We need the piece that joins the two front drives of a small robot to its hinge, so that the front axle can rock 6.7° each way. Take the robot's centre as datum, x right, y forward.

The hinge cheek is a block 120 mm wide under the part, from y = 38.5 to 50.5, with M4 threads at x = ±26 and ±54, y = 44.5. The drives hang below on M3 threads at x = ±37 and ±61, y = 67.5 and 94.5. Their leads pass at (0, 81) through a grommet made for a 24 × 12 mm slot in 2 mm sheet.

The fixed deck ends at y = 36, level with this part, and must not touch it. The wheels stand at y = 81 and reach this height between y = 66 and 96, outside x = ±78.8. Together they push up with 44 N. The unladen robot must also survive a 100 mm drop onto its wheels. Dry rooms; 2,000 a year.

Cheek and drives all meet the underside of one plane, so this is a flat laser-cut sheet, 2 mm 5052-H32 to suit the grommet, powder coated.

The wheels push up 36.5 mm ahead of the cheek's screws, and the sheet bends there, for it lifts off the cheek's front edge. Counting only the cheek's 120 mm of width, less the four screw holes, the stress is 44 × 36.5 / 68 = 24 MPa. The drop is the hard case: I estimate 420 N at the front wheels, which gives 420 × 36.5 / 68 = 225 MPa against a yield of 193 MPa. So the sheet as drawn would stay bent. It must be cut from 2 mm 6061-T6 instead, which yields at 276 MPa, and the drop still has to be tested.

The rear edge lies at y = 38, which leaves a 2 mm gap to the fixed deck. Near the hinge the sheet spreads to about 91 mm each side. It then narrows to 75 mm between the wheels, 3.8 mm inside their faces, and to a nose 92 mm wide.

The slot for the leads lies midway between the drives. Eleven further 3.4 mm holes are spare, for accessories, but the drives' brackets close the four at x = ±51 from below, so only seven take a screw and nut.

The part in build123d (millimetres):

```python
"""Rocking carrier."""

from build123d import *

SIDES = (-1, 1)
CLEAR = {2.5: 2.9, 3: 3.4, 4: 4.5}  # clearance holes


def both(*points):
    """Each point, left and right of the centre line."""
    return [(side * x, y) for x, y in points for side in SIDES]


WHEELBASE = 162
DECK_T = 2
DECK_HALF = [(0, -117, 30), (59, -125, 3), (77, -116, 2), (76, -62, 150), (90, 16, 60), (91, 44, 2), (75, 56, 14), (75, 104, 2), (46, 130, 3)]
SEAM_Y, SEAM_GAP, SEAM_R = 37, 2, 1
CARRIER_HOLES = both((8, 117), (24, 115), (27, 94), (51, 94), (51, 68)) + [(0, 117)]
LINED_SLOT = (24, 12)  # for the grommet round the drives' leads
MOTOR_X = 70  # the gearbox's face
BRACKET_HOLES = both((13.5, 9), (13.5, 33))  # across, and back from the gearbox's face
BLOCK_L = 120  # the hinge cheek's width; it stiffens the sheet
CHEEK = (BLOCK_L, 20, 12)
CHEEK_Y = SEAM_Y + 1.5  # its rear face
BLOCK_SCREW_X = (26, 54)
CHEEK_SCREWS = both(*[(x, CHEEK[2] / 2) for x in BLOCK_SCREW_X])


def bracket_screws(end):
    """Where the two motor brackets of one axle are screwed to their plate."""
    return both(*[(MOTOR_X - back, end * WHEELBASE / 2 + across) for across, back in BRACKET_HOLES])


def deck_outline(keep=0):
    """The outline that the decks share; keep -1 or 1 gives what lies behind or ahead of the seam."""
    corners = DECK_HALF + [(-x, y, r) for x, y, r in DECK_HALF[:0:-1]]
    with BuildSketch(mode=Mode.PRIVATE) as outline:
        Polygon(*[(x, y) for x, y, _ in corners], align=None)
        for x, y, r in corners:
            fillet(outline.vertices().sort_by_distance((x, y, 0))[0], r)
        if keep:
            split(bisect_by=Plane((0, SEAM_Y + keep * SEAM_GAP / 2, 0), z_dir=(0, keep, 0)))
            fillet(outline.vertices().group_by(Axis.Y)[0 if keep > 0 else -1], SEAM_R)
    return outline.sketch


outline = deck_outline(1)
with BuildPart() as carrier:
    with BuildSketch():
        add(outline)
        with Locations(*bracket_screws(1), *CARRIER_HOLES):
            Circle(CLEAR[3] / 2, mode=Mode.SUBTRACT)
        with Locations(*[(x, CHEEK_Y + y) for x, y in CHEEK_SCREWS]):
            Circle(CLEAR[4] / 2, mode=Mode.SUBTRACT)
        with Locations((0, WHEELBASE / 2)):
            SlotOverall(*LINED_SLOT, mode=Mode.SUBTRACT)
    extrude(amount=DECK_T)

result = carrier.part
```
